This housing carries a worm's thrust bearings and its motor, outside a gear stage. Heights count from the 2 mm shim it stands on; all is centred on the worm.

- Gear stage: an 18.97 mm bore starts under the shim; M4 threads at ±23 × ±8 mm.
- Worm: a 14.5 mm shoulder ends at height 3. Two 10 × 30 × 9 mm bearings follow, up to 21, held by an M32 × 1 ring nut 5 mm long. An 18 mm lock nut sits inside that.
- Coupling: 25 mm across, heights 25.5 to 55.5. Its clamp screws, 8.5 mm off axis at 30.5 and 50.5, must be reached from one side.
- Motor: 57 mm square, 38.1 mm pilot, four M5 on a 47.14 mm square, face at height 58.

Thrust is 1,500 N running, 2,725 N at worst. Two per machine, 20 a year.

Motor, coupling, bearings and worm must share one line, so I mill this housing from a solid 6061 block, 57 mm square like the motor and 65 mm high: 58 mm for the housing and 7 mm for its spigot.

The bores step down from the motor end and can be cut in one setting: the 38.1 mm pilot, 33 mm of room for the coupling, the M32 × 1 thread, the 30 mm H7 bearing seat ending at height 3, and a 15.5 mm throat that clears the worm's shoulder.

Below, a 7 mm spigot passes the shim and enters the gear stage's bore by 5 mm, with 0.04 mm of play.

Four M4 screws hold the housing down. Their heads sit in counterbores 36 mm deep, under the motor, so they grip only 22 mm of housing and the 2 mm shim, and can be of ordinary length. At worst each takes 2,725 / 4 = 680 N.

Two 7 mm holes in one side let a key reach the coupling's screws. The four motor threads are 14 mm deep.

The part in build123d (millimetres):

```python
"""Worm motor mount."""

from build123d import *

THREAD_PITCH = {3: 0.5, 4: 0.7, 5: 0.8, 6: 1, 8: 1.25}
CLEARANCE = {3: 3.4, 4: 4.5, 5: 5.5, 6: 6.6, 8: 9}
COUNTERBORE = {4: 8, 5: 9.5, 6: 11}
LEAD_IN = 0.5
PILOT_PLAY = 0.04
RING_NUT_L = 5
MOTOR_W = 57
MOTOR_BOLTS = 47.14
MOTOR_PILOT = 38.1
MOUNT_CORNER = 1.5
MOUNT_SCREWS = (46, 16)
MOUNT_GRIP = 22
MOUNT_RECESS = 2.5
KEY_HOLE_D = 7
WORM_MOUNT_L, MOUNT_FLOOR, MOUNT_RELIEF, MOUNT_THROAT, MOUNT_ROOM = 58, 3, 24, 15.5, 33
COUPLING_L = 30
CLAMP_X, CLAMP_Z = 8.5, (5, COUPLING_L - 5)  # the coupling's screws
NEEDLE_CUP_D = 19
NEEDLE_PRESS = 0.03  # R6: the gear stage's bore also seats the worm's needle bearing, a drawn cup
WORM_BORE = NEEDLE_CUP_D - NEEDLE_PRESS
WORM_SPIGOT = 7
WORM_BEARING_D = 30
WORM_BEARING_W = 9
WORM_NUT_T = 4
PRELOAD_THREAD = (32, 1)
WORM_PAIR_TOP = MOUNT_FLOOR + 2 * WORM_BEARING_W
WORM_COUPLING_Z = WORM_PAIR_TOP + WORM_NUT_T + 0.5
UP = (0, 0, 1)
BACK = (0, 1, 0)
ABOVE, BELOW = (Align.CENTER, Align.CENTER, Align.MIN), (Align.CENTER, Align.CENTER, Align.MAX)
SIDES = (-1, 1)


def facing(out, points):
    """Places on a face, with z pointing out of it."""
    return [Location(Plane(p, z_dir=out)) for p in points]


def grid(dx, dy, z):
    return [(i * dx / 2, j * dy / 2, z) for i in SIDES for j in SIDES]


def rod(d, z0, z1, mode=Mode.ADD):
    with Locations((0, 0, z0)):
        Cylinder(d / 2, z1 - z0, align=ABOVE, mode=mode)


def drilled(places, d, depth, lead_in=0):
    with Locations(*places):
        Cylinder(d / 2, depth, align=BELOW, mode=Mode.SUBTRACT)
        if lead_in:
            Cone(d / 2, d / 2 + lead_in, lead_in, align=BELOW, mode=Mode.SUBTRACT)


def tapped(places, d, depth):
    """Blind threads; the core is drilled three pitches deeper. A through thread is drawn by drilled()."""
    drilled(places, d, depth)
    drilled(places, d - THREAD_PITCH[d], depth + 3 * THREAD_PITCH[d])


def cleared(places, d, depth, sink=0):
    drilled(places, CLEARANCE[d], depth)
    if sink:
        drilled(places, COUNTERBORE[d], sink)


def thrust_seat(place, d, depth, pair, nut_d, pitch):
    """H7 seat of a pair of bearings, so deep under place, and the thread of the ring nut over them."""
    drilled([place * Pos(0, 0, pair + RING_NUT_L + 0.5 - depth)], nut_d, RING_NUT_L + 1)
    drilled([place * Pos(0, 0, pair - depth)], nut_d - pitch, 3)
    drilled([place * Pos(0, 0, pair - 3 - depth)], d, pair - 3, LEAD_IN)


MOUNT_HOLES = facing(UP, grid(*MOUNT_SCREWS, 0))


def coupling_housing(length, spigot_d, spigot_l, coupling_z):
    """It stands on the shim at z = 0, centred by its spigot."""
    top = facing(UP, [(0, 0, length)])
    body = Box(MOTOR_W, MOTOR_W, length, align=ABOVE)
    chamfer(body.edges().filter_by(Axis.Z), MOUNT_CORNER)
    rod(spigot_d - PILOT_PLAY, -spigot_l, 0)
    drilled(top, MOTOR_PILOT, MOUNT_RECESS, LEAD_IN)  # NEMA 23 pilot, H7
    tapped(facing(UP, grid(MOTOR_BOLTS, MOTOR_BOLTS, length)), 5, 14)
    cleared([Pos(0, 0, length) * p for p in MOUNT_HOLES], 4, length, length - MOUNT_GRIP)
    drilled(facing(BACK, [(CLAMP_X, MOTOR_W / 2, coupling_z + z) for z in CLAMP_Z]), KEY_HOLE_D, MOTOR_W / 2)  # a key reaches both screws of the coupling
    return top


with BuildPart() as mount:
    top = coupling_housing(WORM_MOUNT_L, WORM_BORE, WORM_SPIGOT, WORM_COUPLING_Z)
    drilled(top, MOUNT_ROOM, WORM_MOUNT_L - WORM_PAIR_TOP - RING_NUT_L - 0.5)
    thrust_seat(top[0], WORM_BEARING_D, WORM_MOUNT_L - MOUNT_FLOOR, 2 * WORM_BEARING_W, *PRELOAD_THREAD)
    drilled(top, MOUNT_RELIEF, WORM_MOUNT_L - MOUNT_FLOOR + 0.5)
    drilled(top, MOUNT_THROAT, WORM_MOUNT_L + WORM_SPIGOT)

result = mount.part
```
